- Forms the side wall of an operator's console head, between a rear plate and a front frame. Two pieces close one head; 40 a year.
- Datum: the middle of the head's underside.
- Both plates are 4 mm steel, 506 wide and 461 high, their outer faces 140 mm apart. The top corners have a radius of 88. The bottom corners are cut off at 45 degrees, 84 mm each way, with radii of 30.
- The head stands on an 8 mm steel plate with M6 threads 110 mm to each side, 35 mm in front of and behind the middle. A 60 mm hole in the middle passes the cables.
- Load: an operator pushes the top edge with 200 N, front to back.
- Visible from all sides, no sharp edges.

A closed ring can't come off a press brake, so the wall is two equal halves that meet at the middle of the top and the bottom. The second is the first turned round, which makes it one part. Each is 2 mm DC01, laser-cut, bent and welded to the plates, then powder-coated with the head.

The inside follows the plates: radii of 30, 30 and 88 mm, so the plates drop in with their edges against the wall. Outside, the head measures 510 x 465 mm. The strip is 140 mm wide and ends flush with both plates. Laser-cut edges are sharp, which the brief rules out, so the long edges and the edge of the cable hole are broken by 0.3 mm, by hand, before the strip is bent. Where the two halves meet, this leaves a groove 0.6 mm wide and 0.3 mm deep. The edges of the screw holes lie covered, between the screw heads and the steel plate.

Each half has half of the 60 mm cable hole at its lower end and two 6.6 mm holes for the M6 screws. A push of 200 N at 465 mm gives 93 N m. With the head tilting on its front or rear edge, the two far screws take about 400 N each, which M6 carries easily.

The model, in CadQuery:

```python
"""Console rim."""

import math
import cadquery as cq

CLEARANCE = {3: 3.4, 4: 4.5, 5: 5.5, 6: 6.6, 8: 9, 10: 11, 12: 13.5}  # ISO 273
NECK_HOLE = 60
PULT_W = 510
PULT_H = 465
PULT_R = 90
PULT_CUT = 85
PULT_D = 140
PULT_T = 2
BRUSHED_EDGE, BRUSHED_FROM = 0.3, 33  # the break, and the shortest edge that is picked for it; it runs on round the bends
RIM_HOLES = [(-35, 110), (35, 110)]  # (z, x)

BEND_R = 30  # inside radius of the two 45 degree bends
SIDE = PULT_W / 2
CORNER = SIDE - PULT_CUT
SETBACK = (BEND_R + PULT_T) * math.tan(math.pi / 8)  # from a corner to the start of its bend
SLANT = SETBACK / math.sqrt(2)
STEP = PULT_T / math.sqrt(2)  # sheet thickness across the slanted side

# The section of the bent sheet: along the outside, then back along the inside
rim = (
    cq.Workplane("XY")
    .workplane(offset=-PULT_D / 2)
    .moveTo(0, 0)
    .lineTo(CORNER - SETBACK, 0)
    .tangentArcPoint((CORNER + SLANT, SLANT), relative=False)
    .lineTo(SIDE - SLANT, PULT_CUT - SLANT)
    .tangentArcPoint((SIDE, PULT_CUT + SETBACK), relative=False)
    .lineTo(SIDE, PULT_H - PULT_R)
    .tangentArcPoint((SIDE - PULT_R, PULT_H), relative=False)
    .lineTo(0, PULT_H)
    .lineTo(0, PULT_H - PULT_T)
    .lineTo(SIDE - PULT_R, PULT_H - PULT_T)
    .tangentArcPoint((SIDE - PULT_T, PULT_H - PULT_R), relative=False)
    .lineTo(SIDE - PULT_T, PULT_CUT + SETBACK)
    .tangentArcPoint((SIDE - SLANT - STEP, PULT_CUT - SLANT + STEP), relative=False)
    .lineTo(CORNER + SLANT - STEP, SLANT + STEP)
    .tangentArcPoint((CORNER - SETBACK, PULT_T), relative=False)
    .lineTo(0, PULT_T)
    .close()
    .extrude(PULT_D)
)

rim = rim.cut(cq.Workplane("ZX").circle(NECK_HOLE / 2).extrude(PULT_T))
rim = rim.cut(cq.Workplane("ZX").pushPoints(RIM_HOLES).circle(CLEARANCE[6] / 2).extrude(PULT_T))

# All long edges but the bend lines, whose middles lie at z = 0 and beyond the cable hole
rim = (
    rim.edges()
    .filter(lambda e: e.Length() > BRUSHED_FROM and (abs(e.Center().z) > 1 or e.Center().x < NECK_HOLE))
    .chamfer(BRUSHED_EDGE)
)

result = rim
```
